This plate is the base of a small guided cart, 300 a year, for dry indoor floors. From its centre (x across, y along), a welded 1.5 mm body wall follows its outline, 420 x 510 mm with 20 mm corners, and 3 mm ribs cross it at y = ±72.5 and ±131.5. Four castors sweep a 49 mm radius about (±138, ±195). Each one's rocker bracket takes M5 screws on 66 x 20 mm about (±138, ±105) and brings up to 470 N. Each 125 mm drive wheel spans x = 130 to 170 and must slide 24 mm outward and drop out; its 70 mm motor, from x = 65, dips 3.5 mm below the plate's top. Also mounted are a 48 x 64 mm card reader at the centre (M4 at y = ±57), wanting 16 mm free of steel all round, a sounder at (0, 102) (M4 at x = ±33), shelf pillars (M5) at (±80, ±144), two circuit boards (M3) on 130 x 50 mm about (0, ±166), and a 132 x 20 mm downward-looking sensor inside each end wall.

Almost everything here is an opening or a hole, so the plate is one flat laser cutting in 3 mm S235, which welds to the wall and ribs.

- Castor openings are 110 mm across and leave 6 mm round the sweep. The bracket holes are cut in the same run, so welding can't shift a castor against its opening.
- Drive openings run from x = 56 to 202, 134 mm long. That clears the motor, leaves 8 mm beyond the wheel when it has slid to 194, and 4.5 mm before and behind it as it drops.
- The reader's window is 80 x 96 mm, its size plus 16 mm all round.
- Slots of 12.2 x 3.2 mm take tabs on the ribs and place them for welding. The ribs stiffen the plate on both sides of the brackets, where the load enters.
- Seven 6 mm holes let the sounder out.

The outline and all openings but the fixing holes get a 0.3 mm chamfer underneath, where hands reach in.

The model, in build123d:

```python
"""Floor plate."""

import math
from build123d import *

WIDTH, LENGTH, CORNER = 420, 510, 20
SKIN_T = 1.5
PLATE_T = 3
EDGE = 0.3
OPENING = 5.8  # openings larger than a hole of this diameter are chamfered underneath; holes for screws and clinch parts keep their edges
CLEAR = {3: 3.4, 4: 4.5, 5: 5.5, 6: 6.6}  # clearance holes
CLINCH = {4: (5.4, 7.9, 2), 5: (6.4, 8.7, 2), 6: (8.7, 11, 4)}  # self-clinching nuts: hole, body, height
STANDOFF_D = 4.2
GUIDE = (132, 20, 20)
CASTOR_X, CASTOR_Y = 138, 195  # as far out as the end walls and the ultrasonic sensors in the body's corners allow
CASTOR_WELL = 110  # 6 clear of the wheel's sweep, and cut in one with the holes that place the castor's rocker
MEMBER_Y = (72.5, 131.5)
MEMBER_TAB, MEMBER_TABS, MEMBER_PLAY = (12, 2.5), 70, 0.2
DRIVE_WELL = (56, 202, 134)  # opening in the floor: from x, to x, length. From below, a hex key reaches the wheel's screws, and the wheel slides off its hub and drops out.
PIVOT = 105
CLEVIS_SCREWS = (66, 20)
PILLAR_X = 80
PILLAR_Y = 144
READER, READER_SCREWS, READER_ROOM = (48, 64, 18), 114, 16  # it hangs through a wide window between the wheels
SOUNDER_Y = sum(MEMBER_Y) / 2
SOUNDER_SCREWS = 66
BOARD_EDGE = 5
END_BOARD, END_Y = (140, 60), 166


def corners(length, width):
    return [(sx * length / 2, sy * width / 2) for sx in (-1, 1) for sy in (-1, 1)]


def board_holes(size, at=(0, 0)):
    return [(at[0] + x, at[1] + y) for x, y in corners(size[0] - 2 * BOARD_EDGE, size[1] - 2 * BOARD_EDGE)]


HANDS = (1, -1)  # right, left
ROCKERS = [(hand, end) for hand in HANDS for end in (-1, 1)]  # front, rear
CASTORS = [(hand * CASTOR_X, end * CASTOR_Y) for hand, end in ROCKERS]
CLEVISES = [(hand * CASTOR_X, end * PIVOT) for hand, end in ROCKERS]
CLEVIS_HOLES = [(cx + x, cy + y) for cx, cy in CLEVISES for x, y in corners(*CLEVIS_SCREWS)]
MEMBERS = [(0, end * y) for end in (-1, 1) for y in MEMBER_Y]
PILLARS = corners(2 * PILLAR_X, 2 * PILLAR_Y)
END_STANDOFFS = [p for end in (-1, 1) for p in board_holes(END_BOARD, (0, end * END_Y))]
FLOOR_FIXINGS = [(0, -READER_SCREWS / 2), (0, READER_SCREWS / 2), (-SOUNDER_SCREWS / 2, SOUNDER_Y), (SOUNDER_SCREWS / 2, SOUNDER_Y)]

well_from, well_to, well_l = DRIVE_WELL
with BuildPart() as floor:
    with BuildSketch():
        RectangleRounded(WIDTH, LENGTH, CORNER)
        with GridLocations(0, LENGTH, 1, 2):  # the guide sensors look down here
            RectangleRounded(GUIDE[0] + 2, 2 * (GUIDE[1] + SKIN_T + 1), 1, mode=Mode.SUBTRACT)
        with Locations(*CASTORS):
            Circle(CASTOR_WELL / 2, mode=Mode.SUBTRACT)
        with GridLocations(well_from + well_to, 0, 2, 1):
            RectangleRounded(well_to - well_from, well_l, 4, mode=Mode.SUBTRACT)
        RectangleRounded(READER[0] + 2 * READER_ROOM, READER[1] + 2 * READER_ROOM, 8, mode=Mode.SUBTRACT)
        with Locations((0, SOUNDER_Y)):
            Circle(3, mode=Mode.SUBTRACT)
            with PolarLocations(12, 6):
                Circle(3, mode=Mode.SUBTRACT)
        with Locations(*MEMBERS), GridLocations(MEMBER_TABS, 0, 2, 1):
            Rectangle(MEMBER_TAB[0] + MEMBER_PLAY, PLATE_T + MEMBER_PLAY, mode=Mode.SUBTRACT)
        for holes, d in ((CLEVIS_HOLES + PILLARS, CLEAR[5]), (END_STANDOFFS, STANDOFF_D), (FLOOR_FIXINGS, CLINCH[4][0])):
            with Locations(*holes):
                Circle(d / 2, mode=Mode.SUBTRACT)
    extrude(amount=PLATE_T)
    underside = floor.faces().sort_by(Axis.Z)[0]
    chamfer([edge for wire in underside.wires() if wire.length > math.pi * OPENING for edge in wire.edges()], EDGE)

result = floor.part
```
